At the elbow of a robot a small motor drives a hollow shaft through a pair of spur gears running in grease, and this part closes their room, carries the motor and holds the gears at their 40 mm centres. Measured from the hollow shaft's axis and seen from the motor, the shaft passes through in a 30 × 45 × 7 mm lip seal; the motor, with a 30 mm pilot and two M4 screws on a 46 mm circle at 45°, sits 40 mm below; the casing offers two 8 mm pins, the right one round and the left one a diamond pin, 31 mm to each side and 27 mm below, and M4 threads at ±27 mm, 27 mm above, and ±26.5 mm, 48 mm below. An M10x1 filler plug goes 32 mm above and a cable saddle's M4 screw 40 mm to the right; the gears start 9 mm in front of the motor's face, their teeth push with about 100 N, and 300 lids are needed a year. The lid goes on with flange sealant, and the motor has a shaft seal of its own.

What matters here is the motor pilot's place from the two pin holes, midway between them and 13 mm below their line, because it sets the gears' play. The hollow shaft runs in the casing, and the seal's lip only follows it. I mill the lid from 6061-T6 plate and cut motor pilot, seal seat and both pin holes in one set-up, so no re-clamping shifts them.

The plate is 8 mm thick. That holds the 7 mm seal with a 1 mm lip behind it, and leaves 1 mm to the gears. Behind the seal the opening narrows to 38 mm, which clears the 30 mm shaft.

The outline is 90 mm wide and 110 mm high: round about the shaft, and tapering toward the motor. Between the seal's seat and the motor's pilot 2.5 mm of metal remain below the chamfers, enough for tooth forces of 100 N. The filler and the saddle's thread go straight through the plate. The lid stays bare, since it sits inside the casing.

The part in CadQuery (millimetres):

```python
"""Gear lid."""

import cadquery as cq

CLEAR = {3: 3.4, 4: 4.5, 5: 5.5, 6: 6.6, 8: 9, 10: 11, 16: 18}
INPUT_D = 30
SEAL_D = 45
SEAL_W = 7
SERVO_PILOT_D = 30
SERVO_PCD = 46
MODULE = 1
R_GEAR_Z = 48
R_PINION_Z = 32
R_CENTRES = MODULE * (R_GEAR_Z + R_PINION_Z) / 2
GEAR_LID_T = 8
GEAR_LID_R = 45

TIE_REACH = 16
GEAR_LID_SCREWS = [(27, 27), (26.5, -48), (-26.5, -48), (-27, 27)]
GEAR_LID_DOWELS = [(31, -27), (-31, -27)]
GEAR_FILLER = (0, 32)
LID_TIE = (24 + TIE_REACH, 0)

r = GEAR_LID_R
piece = (
    cq.Workplane("XY")
    .moveTo(r, 0)
    .lineTo(r, -11)
    .lineTo(27, -R_CENTRES - 25)
    .lineTo(-27, -R_CENTRES - 25)
    .lineTo(-r, -11)
    .lineTo(-r, 0)
    .threePointArc((0, r), (r, 0))
    .close()
    .extrude(GEAR_LID_T)
)
piece = piece.edges("|Z").edges(">>Y[-2]").fillet(30)
piece = piece.edges("|Z").edges("<Y").fillet(18)

# seal seat and shaft's way
piece = piece.faces(">Z").workplane(origin=(0, 0, 0)).cboreHole(INPUT_D + 8, SEAL_D, SEAL_W)

# motor pilot
piece = piece.faces(">Z").workplane(origin=(0, -R_CENTRES, 0)).hole(SERVO_PILOT_D)

# leads of the seal seat and the motor pilot
piece = piece.faces(">Z").edges("%CIRCLE").filter(lambda e: e.IsClosed()).chamfer(0.5)

# motor and saddle screws
piece = (
    piece.faces(">Z")
    .workplane(origin=(0, -R_CENTRES, 0))
    .polarArray(SERVO_PCD / 2, 45, 360, 2)
    .hole(4)
)
piece = piece.faces(">Z").workplane(origin=(0, 0, 0)).pushPoints([LID_TIE]).hole(4)

# screws
piece = piece.faces(">Z").workplane(origin=(0, 0, 0)).pushPoints(GEAR_LID_SCREWS).hole(CLEAR[4])

# dowels
piece = piece.faces(">Z").workplane(origin=(0, 0, 0)).pushPoints(GEAR_LID_DOWELS).hole(8)

# filler
piece = piece.faces(">Z").workplane(origin=(0, 0, 0)).pushPoints([GEAR_FILLER]).hole(10)

result = piece
```
